Inside a magnetic piston, a steel core and a steel sleeve of opposite polarity must be held concentric at their lower end without a magnetic short between them, and this plate does that while it carries the magnets. Measured from its lower face, the core is 14.9 mm across with a 16 mm collar up to z = 0.6 mm; the sleeve's end, 21.6 mm inside and 23.2 mm outside, stands at z = 0.6 and is pushed down 0.04 mm when the piston is screwed together, and the magnets, 15 to 21.5 mm across, rest at z = 1.2. When the piston is down, this end of it stands inside a fixed 24 mm bore that it must not touch, and 3,000 pistons are built a year.

Aluminium joins the two steel pieces without carrying flux. The plate is turned, with both pressed seats cut in one chucking, because any run-out between them would use up the gap to the fixed bore.

The bore is 14.87 mm and the upper step 21.63 mm, so each seat has 0.03 mm of interference. Under the step, a 23 mm flange, 0.6 mm thick, carries the sleeve's end. It stays inside the sleeve's own 23.2 mm, so it is never the first to touch.

A relief of 16.4 mm, 0.6 mm deep, takes the core's collar, so the lower faces finish level. The plate rests on that collar near its bore but is loaded by the sleeve at its edge. It can therefore spring by the 0.04 mm and keep the sleeve clamped.

The model, in CadQuery:

```python
"""Ring plate. Closes the magnet pocket. Pressed on the core and into the sleeve, it holds them concentric without shorting them."""

import cadquery as cq

PRESS = 0.03  # interference of a pressed seat as cut, on the diameter; the plate's anodising and the steel's nickel plating add 0.02
FINE_EDGE = 0.2  # chamfer of a thin wall's edges, 45 degrees
MAGNET_D = 21.5
MAGNET_BORE = 15
BOND = 0.1  # room for adhesive on each side of the magnets, on the diameter
CORE_D = MAGNET_BORE - BOND
CORE_COLLAR_T = 0.6
COLLAR_ROOM_D = 16.4  # in the ring plate; the collar clears the radius in its corner
PLATE_D = 23
PLATE_T = 0.6
PLATE_PILOT_L = 0.6
SLEEVE_BORE = MAGNET_D + BOND

plate = (
    cq.Workplane("XY")
    .circle(PLATE_D / 2)
    .extrude(PLATE_T)
    .faces(">Z")
    .workplane()
    .circle((SLEEVE_BORE + PRESS) / 2)
    .extrude(PLATE_PILOT_L)
    .faces("<Z")
    .workplane()
    .cboreHole(CORE_D - PRESS, COLLAR_ROOM_D, CORE_COLLAR_T)
)

# both rims of the underside, then the bore's rim at the collar
plate = plate.faces("<Z").edges().chamfer(FINE_EDGE)
plate = plate.edges("%CIRCLE").edges(cq.selectors.RadiusNthSelector(0)).edges("<Z").chamfer(FINE_EDGE)

result = plate
```
